This is the underside of a robot figure's forearm and hand, a painted cover that guests see from below. x runs from the elbow's centre toward the fingertips; the upper half meets it in the plane of the arm's axis.

- At that plane the two halves share one outline: 70 mm wide at x 62, 66 at x 125, 56 at x 200, 60 at x 238, 78 at x 290 and 82 from x 335, with a round tip that ends at x 393.
- A 65 mm elbow cuff reaches to x 55; the cover starts at x 37.
- A steel tube, 25 mm across, lies on the axis as far as x 365 and carries the trays. An 8 mm rib on it, at x 62 to 70, is cut to fit the cover and bonded in.
- On the right arm, a sensor cable with a 10 mm plug leaves downward near x 150.
- 400 a year, the same part for both arms.

The tube carries the trays, so this half only has to look like an arm and keep its shape. Vacuum-formed ABS with a 2 mm wall does that, and an open half-shell draws easily.

At the elbow end it is 35 mm deep, round like the cuff it covers, with 0.5 mm left for the bond at the edges and the bottom, and about 0.2 mm between them, where the draft takes the rest. From there it slims to 17 mm at the hand. That is about the least that works: less the wall, 15 mm remain inside, and the tube takes 12.5. Wide and flat, the end reads as an open hand.

A 13 mm hole at x 150 passes the plug, so the cable can be drawn in complete. The left arm needs no hole, but gets one too: it lies underneath, and a single part then serves both arms. The halves are bonded edge to edge.

The part in FreeCAD (millimetres):

```python
"""Forearm bottom, drawn upside down: z = 0 is the plane where the halves meet, and z runs down from it."""

import math
import FreeCAD as App
import Part
from FreeCAD import Vector

DRAFT = 1.5
SEAM = 0.18
ARM_WALL = 2
CUFF_START = 37
FOREARM = [(28, 35, -35, 35, 2), (62, 35, -35, 35, 2), (125, 33, -31, 31, 2), (200, 28, -23, 23, 2.1), (238, 30, -19, 19, 2.3), (290, 39, -17, 17, 2.5),
           (335, 41, -17, 17, 2.5), (352, 41, -17, 17, 2.5)]
WRIST_HOLE_AT = 150
LEAD_HOLE = 13
Z = Vector(0, 0, 1)


def spline(points, start, end):
    """The smooth cubic that passes the points at parameters 0, 1, 2 and so on, with these derivatives at its ends."""
    poles = [points[0] + start * (1 / 3), *points[1:-1], points[-1] - end * (1 / 3)]
    for _ in range(40):  # each sweep brings the poles several times closer
        poles[1] = (points[1] * 12 - poles[0] * 3 - poles[2] * 2) * (1 / 7)
        for k in range(2, len(poles) - 2):
            poles[k] = (points[k] * 6 - poles[k - 1] - poles[k + 1]) * 0.25
        poles[-2] = (points[-2] * 12 - poles[-1] * 3 - poles[-3] * 2) * (1 / 7)
    curve = Part.BSplineCurve()
    curve.buildFromPolesMultsKnots([points[0], *poles, points[-1]], [4, *[1] * (len(points) - 2), 4],
                                   [float(k) for k in range(len(points))], False, 3)
    return curve.toShape()


def section(x, half, low, high, n, lean):
    """The outline across X at x: a superellipse of power n, whose halves lean in from the seam by their draft."""
    edges, seam = [], (low + high) / 2
    for depth in (high - seam, low - seam):
        drawn = lean * abs(depth)
        turns = [k * math.pi / 400 for k in range(401)]
        rise = [abs(math.sin(t)) ** (2 / n) if 0 < k < 400 else 0 for k, t in enumerate(turns)]
        fine = [Vector(x, (half - drawn * r) * math.copysign(abs(math.cos(t)) ** (2 / n), math.cos(t)), seam + depth * r) for t, r in zip(turns, rise)]
        run = [0]
        for a, b in zip(fine, fine[1:]):
            run.append(run[-1] + (b - a).Length)
        points = [fine[0]]
        for k in range(1, 16):
            s = run[-1] * k / 16
            i = sum(r <= s for r in run) - 1
            points.append(fine[i] + (fine[i + 1] - fine[i]) * ((s - run[i]) / (run[i + 1] - run[i])))
        points.append(fine[-1])
        ways = [Vector(0, -drawn, way * depth).normalize() * (run[-1] / 16) for way in (1, -1)]
        edges.append(spline(points, *ways))
    return Part.Wire(edges)


def even(rows, count):
    """So many rows at even steps, on curves that pass through the given ones and never overshoot them."""
    steps = [math.hypot(b[0] - a[0], max(abs(v - u) for u, v in zip(a[1:4], b[1:4]))) for a, b in zip(rows, rows[1:])]
    rates = [[(v - u) / h for u, v in zip(a, b)] for a, b, h in zip(rows, rows[1:], steps)]
    slopes = [rates[0], *([2 * p * q / (p + q) if p * q > 0 else 0 for p, q in zip(a, b)] for a, b in zip(rates, rates[1:])), rates[-1]]
    out = []
    for i in range(count):
        s, k = i * sum(steps) / (count - 1), 0
        while k < len(steps) - 1 and s > steps[k]:
            s, k = s - steps[k], k + 1
        t, h = s / steps[k], steps[k]
        out.append([(1 + 2 * t) * (1 - t) ** 2 * a + t * (1 - t) ** 2 * h * p + t * t * (3 - 2 * t) * b + t * t * (t - 1) * h * q
                    for a, b, p, q in zip(rows[k], rows[k + 1], slopes[k], slopes[k + 1])])
    return out


def reach(row, way):
    """How far a row's outline stands out along a direction in its plane."""
    _, half, low, high, n = row
    power = n / (n - 1)
    return ((half * way.x) ** power + ((high - low) / 2 * way.y) ** power) ** (1 / power)


def inset(row, fine, wall):
    """The row that lies one wall further in (further out, if negative), square to the skin at its sides and on its diagonal."""
    x, half, low, high, _ = row
    near = [(f, math.sqrt(wall ** 2 - (f[0] - x) ** 2)) for f in fine if abs(f[0] - x) < abs(wall)]
    way, diagonal = math.copysign(1, wall), Vector((high - low) / 2, half, 0).normalize()
    sides = [sign * min(sign * f[k] - r for f, r in near) for k, sign in ((1, way), (2, -way), (3, way))]
    corner = way * min(way * reach(f, diagonal) - r for f, r in near)
    fullness = 1500
    while fullness < 5000 and reach((x, *sides, fullness / 1000), diagonal) <= corner:
        fullness += 1
    return x, *sides, fullness / 1000


def body(rows, wall=0, count=16):
    """A smooth solid through the rows; with wall, the room inside it."""
    laid = even(rows, count)
    if wall:
        fine = even(rows, 8000)
        laid = [inset(row, fine, wall) for row in laid]
    return Part.makeLoft([section(*row, math.tan(math.radians(DRAFT))) for row in laid], True, False, False, 8)


def slab(x=(-600, 600), y=(-600, 600), z=(-100, 1700)):
    """All that lies between those limits."""
    return Part.makeBox(x[1] - x[0], y[1] - y[0], z[1] - z[0], Vector(x[0], y[0], z[0]))


def forearm_body(wall=0):
    """Forearm and hand along x; the last section swings round into the fingertips."""
    limb = body(FOREARM, wall)
    last = max(limb.Faces, key=lambda f: f.CenterOfMass.x).common(slab(y=(-100, 0)))
    profile = Part.Face(last.Faces[0].OuterWire)
    return limb.fuse(profile.revolve(Vector(FOREARM[-1][0], 0, 0), Z, 180))


opening = Part.makeCylinder(LEAD_HOLE / 2, 60, Vector(WRIST_HOLE_AT, 0, 0), Z)

p = forearm_body().common(slab(x=(CUFF_START, 500), z=(SEAM / 2, 100)))
p = p.cut(forearm_body(ARM_WALL)).cut(opening)

result = p
Part.show(result)
```
